Open ends of the square tubes in a welded gantry frame must be closed before painting, so that dust and damp stay out.

- Tubes are 200 x 200 outside. Most have a wall of 5 and an outside corner radius of 10; some have a wall of 8 and a radius of 16
- One cap must fit both
- Only the outside and the sawn end can be reached
- Nothing may stand out past the tube's sides
- It carries no load
- Needed: 720 a year

With no load to carry, the cap only has to survive its weld and the odd knock. A 3 mm laser-cut blank of mild steel does that.

It lies on the tube's end, not inside it, so the two different bores don't matter. At 195 square it is 5 smaller than the tube. That leaves a land of 2.5 all round, half of the thinner wall, where the fillet can sit without standing past the sides.

The corners have a radius of 7.5, which keeps the same land round the corner of the 5 mm tube. On the 8 mm tube the corners are rounder and the cap comes flush with them. The land disappears there, and the welder has to carry the bead over the edge. I accept that to keep one cap for both tubes.

The model, in CadQuery:

```python
"""Leg cap."""

import cadquery as cq

CAP = 3
LEG_TUBE = (200, 200, 5)

width, height, wall = LEG_TUBE

result = (
    cq.Workplane("XY")
    .rect(width - wall, height - wall)
    .extrude(CAP)
    .edges("|Z")
    .fillet(1.5 * wall)
)
```
